This plate rides on a lift's column and carries a cantilever beam and the lift drive. 60 a year; dusty.

Datum: plate centre, x across, y up.

Behind:
- Four guide blocks at (±160, ±300), faces 100 x 80, M10 threads 82 x 62.
- Oil distributor, M5 at (60, -72) and (60, 12); M6 nozzle at (0, 315); oil tube passing at (100, 90).

In front:
- Beam root, x ±215, y -345 to 30; M16 at (±50, -10), (±150, -10), (0, -305), (±75, -305); 12 mm dowels at (±75, -220).
- Drive, 140 x 220 about (0, 190); M10 threads 100 x 184. Its 140 mm square boss passes through and shifts 3 mm.
- M12x1 switches at (-115, 65) and (-115, 195); M5 box at (-165, 87) and (-165, 193); M6 earth at (205, 230).
- Covers 480 wide, M5 at x 0, ±160, y ±362.5.

Loads: 4.5 kN m from the beam, 7.4 kN lift.

The beam's 4.5 kN m reaches the column through blocks 600 mm apart, as a pair of 7.5 kN. One flat plate between beam and blocks is the shortest path. I make it 480 mm wide, to match the covers, and 740 mm high.

At 20 mm thick in S235 it gives the M16 screws a full thread without nuts behind, where nobody could reach them.

The beam's root covers the lower blocks' screws, so all block screws are sunk 11.5 mm. A 150 mm square window lets the drive's boss through with 5 mm all round, which is enough for its 3 mm shift. But the drive is no wider than its boss, so by itself it leaves a gap of 2 to 8 mm on each side, right in front of the gears, where dust would get in. I cover each gap with a strip of nitrile rubber, 20 x 170 mm and 5 mm thick, glued to the plate against the drive's side once the drive is set. At the widest gap 12 mm of its width still lies on the plate. The glue is a polyurethane sealant, which also fills the 1 mm deep channel that the drive's seat leaves under the strip's ends. If the drive is shifted again, the strips are cut off and new ones glued on.

Laser-cut plate is not flat enough for guides or gears. The mill takes 1 mm off only where it matters: a seat under each block, a band for the beam's root and a seat above and below the window. The band ends in a step at its lower edge, on which the root stands while it is bolted. The rest stays as rolled and is painted, except under the earth screw, where the steel is left bare.

CAD program (CadQuery, mm):

```python
"""Slide plate, lying on its back: x across and y up as in the brief, z = 0 on the face toward the column (the underside here).
Heights such as SLIDE_Z, the plate's centre, are counted from the floor."""

import cadquery as cq

SIDES = (-1, 1)
PITCH = {5: 0.8, 6: 1}
CLEARANCE = {10: 11}
COUNTERBORE = {10: 18}
DOWEL_D = 12
DOWEL_GRIP = 0.03
GUIDE_HOLES_L, GUIDE_HOLES_W = 62, 82
SWITCH_D = 12
BOX_HOLES = 106
FLAG_W = 30
METER_HOLES = 84
OIL_THREAD = 6
SKIM = 1
COLUMN_PAD_W = 60
BLOCK_SEAT = (110, 90, 10)
PLATE_T = 20
FACED_T = PLATE_T - SKIM
DRIVE_L = 220
DRIVE_W = 140
DRIVE_BOSS = 140
DRIVE_SCREWS = (184, 100)
DRIVE_WINDOW = (DRIVE_BOSS + 10, DRIVE_W + 10, 5)  # rubber strips, glued on once the drive is set, cover the gaps at its sides
DRIVE_SEAT = (DRIVE_L + 10, DRIVE_W + 10, 10)  # milled under each mount, so that the pinion stands square to its rack
SEAT_PLAY = 1
COVER_HALF = 240
COLUMN_RAIL_Y = 160
COLUMN_FLAG_Y = -(COLUMN_RAIL_Y - COLUMN_PAD_W / 2 - FLAG_W / 2)
SLIDE_Z = 1670
SLIDE_L = 740
SLIDE_BLOCK_Z = 300
LIFT_AXIS_Z, SLIDE_SWITCH_Z, SLIDE_BOX_AT, SLIDE_EARTH_AT = 1860, (1735, 1865), (-165, 1810), (205, 1900)  # switches, box and earth
SLIDE_METER_AT = (60, 1640)
SLIDE_OIL_AT = (100, 1760)
SLIDE_NOZZLE_Z = 1985
ROOT_LOW = 1325
ROOT_HIGH = 1700
ROOT_BOLTS = [(y, 1660) for y in (-150, -50, 50, 150)] + [(y, 1365) for y in (-75, 0, 75)]
ROOT_DOWELS = [(s * 75, 1450) for s in SIDES]
FRAME_SCREW_IN = 7.5
FRAME_SCREWS = (-160, 0, 160)


def grid(length, width, middle=(0, 0)):
    return [(middle[0] + a * length / 2, middle[1] + b * width / 2) for a in SIDES for b in SIDES]


def on_slide(points):
    return [(y, z - SLIDE_Z) for y, z in points]


def pocket(length, width, radius, depth):
    """A block with rounded corners, to be cut out of the plate."""
    return cq.Workplane("XY").box(length, width, depth, centered=(True, True, False)).edges("|Z").fillet(radius)


def blind_thread(screw, depth, up):
    """A blind thread with its pilot hole, running up (1) or down (-1) from the origin."""
    d = round(screw - PITCH[screw] + 0.01, 1)
    drilled = depth + 2 * PITCH[screw]
    profile = [(0, 0), (screw / 2, 0), (screw / 2, depth), (d / 2, depth), (d / 2, drilled), (0, drilled + 0.3 * d)]
    return (
        cq.Workplane("XZ")
        .polyline([(r, up * z) for r, z in profile])
        .close()
        .revolve(360, (0, 0, 0), (0, 1, 0))
    )


SLIDE_BLOCKS = grid(2 * COLUMN_RAIL_Y, 2 * SLIDE_BLOCK_Z)
BLOCK_SCREWS = [point for block in SLIDE_BLOCKS for point in grid(GUIDE_HOLES_W, GUIDE_HOLES_L, block)]
ROOT_SEAT = ROOT_LOW - SLIDE_Z, ROOT_HIGH - SLIDE_Z + SEAT_PLAY  # the root plate stands on its lower edge
DRIVE_Y = LIFT_AXIS_Z - SLIDE_Z

plate = cq.Workplane("XY").rect(2 * COVER_HALF, SLIDE_L).extrude(PLATE_T)

# window and seats
plate = plate.cut(pocket(DRIVE_WINDOW[1], DRIVE_WINDOW[0], DRIVE_WINDOW[2], PLATE_T).translate((0, DRIVE_Y, 0)))
for x, y in SLIDE_BLOCKS:
    plate = plate.cut(pocket(*BLOCK_SEAT, SKIM).translate((x, y, 0)))
plate = plate.cut(
    cq.Workplane("XY", origin=(0, sum(ROOT_SEAT) / 2, FACED_T))
    .rect(2 * COVER_HALF, ROOT_SEAT[1] - ROOT_SEAT[0])
    .extrude(SKIM)
)
plate = plate.cut(pocket(DRIVE_SEAT[1], DRIVE_SEAT[0], DRIVE_SEAT[2], SKIM).translate((0, DRIVE_Y, FACED_T)))

# through holes: blocks, beam, oil line, drive, dowels, switches, frames
plate = (
    plate.copyWorkplane(cq.Workplane("XY", origin=(0, 0, PLATE_T)))
    .pushPoints(BLOCK_SCREWS)
    .cboreHole(CLEARANCE[10], COUNTERBORE[10], 11.5)
    .pushPoints(on_slide(ROOT_BOLTS))
    .hole(16)
    .pushPoints(on_slide([SLIDE_OIL_AT]))
    .hole(8)
    .pushPoints(grid(*DRIVE_SCREWS[::-1], (0, DRIVE_Y)))
    .hole(10)
    .pushPoints(on_slide(ROOT_DOWELS))
    .hole(DOWEL_D - DOWEL_GRIP)
    .pushPoints(on_slide([(COLUMN_FLAG_Y, z) for z in SLIDE_SWITCH_Z]))
    .hole(SWITCH_D)
    .pushPoints([(y, s * (SLIDE_L / 2 - FRAME_SCREW_IN)) for s in SIDES for y in FRAME_SCREWS])
    .hole(5)
)

# blind threads in the underside: oil distributor and nozzle
for x, y in on_slide([(SLIDE_METER_AT[0], SLIDE_METER_AT[1] + s * METER_HOLES / 2) for s in SIDES]):
    plate = plate.cut(blind_thread(5, 11, 1).translate((x, y, 0)))
plate = plate.cut(blind_thread(OIL_THREAD, 8, 1).translate((0, SLIDE_NOZZLE_Z - SLIDE_Z, 0)))

# blind threads in the top: earth screw, whose seat is left bare, and box
for x, y in on_slide([SLIDE_EARTH_AT]):
    plate = plate.cut(blind_thread(6, 11, -1).translate((x, y, PLATE_T)))
for x, y in on_slide([(SLIDE_BOX_AT[0], SLIDE_BOX_AT[1] + s * BOX_HOLES / 2) for s in SIDES]):
    plate = plate.cut(blind_thread(5, 11, -1).translate((x, y, PLATE_T)))

result = plate
```
